Copper wire, 0.05 to 0.12 mm thick and enamelled, leaves a standing spool and must be held back with a steady 0.3 N before it reaches the feed roller. It runs between two equal pads on a peg. You design the pad.

The peg has a flat shoulder 18 mm in diameter and a 6 mm shank, which is plain for the first 9 mm from the shoulder and threaded beyond. A steel washer, also 18 mm, presses the pair against the shoulder through a light spring, and a nut sets the force. The wire passes beside the shank, 3 to 4 mm from the peg's axis, at up to 150 mm/s. The pair may take up 6 mm of the shank.

The enamel must not be scratched. Dust and wax from the wire will collect in the pads, so they get replaced. 120 a year go into new machines.

The pad has to grip a wire about as thin as a hair without a hard edge anywhere. Felt does that: the wire sinks in, the fibres close round it, and the drag stays even if the wire's thickness varies. It also wipes the wire.

The shape is a plain washer. At 18 mm it matches shoulder and steel washer, so the whole pad is pressed. The wire then lies in felt over 2 × √(9² − 3.2²) = 17 mm. The 6.2 mm hole slips over the thread and keeps the pad centred.

Each pad is 2 mm thick. That is many times the wire's diameter, so the wire never feels the steel behind, and the pair takes 4 of the 6 mm allowed.

Both pads are the same, and either face can be turned to the wire when one is worn. They are punched from wool felt sheet with a simple steel-rule die. A laser would save the die, but it chars wool and melts synthetic felt to a hard rim, just where the wire runs in and out.

The part in build123d (millimetres):

```python
"""Brake felt."""

from build123d import *

BRAKE_FELT = (18, 6.2, 2)
CUT = Mode.SUBTRACT
WAYS = {"+X": (1, 0, 0), "-X": (-1, 0, 0), "+Y": (0, 1, 0), "-Y": (0, -1, 0), "+Z": (0, 0, 1), "-Z": (0, 0, -1)}


def plane_across(axis, at):
    """The sketch plane across an axis; it shows y and z, x and z, or x and y."""
    return {"X": Plane.YZ.offset(at), "Y": Plane.XZ.offset(-at), "Z": Plane.XY.offset(at)}[axis]


def push(sketch, axis, span, mode=Mode.ADD):
    extrude(plane_across(axis, min(span)) * sketch, abs(span[1] - span[0]), dir=WAYS["+" + axis], mode=mode)


def rod(axis, centres, d, span, mode=Mode.ADD):
    with BuildSketch(mode=Mode.PRIVATE) as sketch:
        with Locations(*(centres if isinstance(centres, list) else [centres])):
            Circle(d / 2)
    push(sketch.sketch, axis, span, mode)


def washer(d, hole, t):
    with BuildPart() as part:
        rod("Z", (0, 0), d, (0, t))
        rod("Z", (0, 0), hole, (0, t), CUT)
    return part.part


result = washer(*BRAKE_FELT)
```
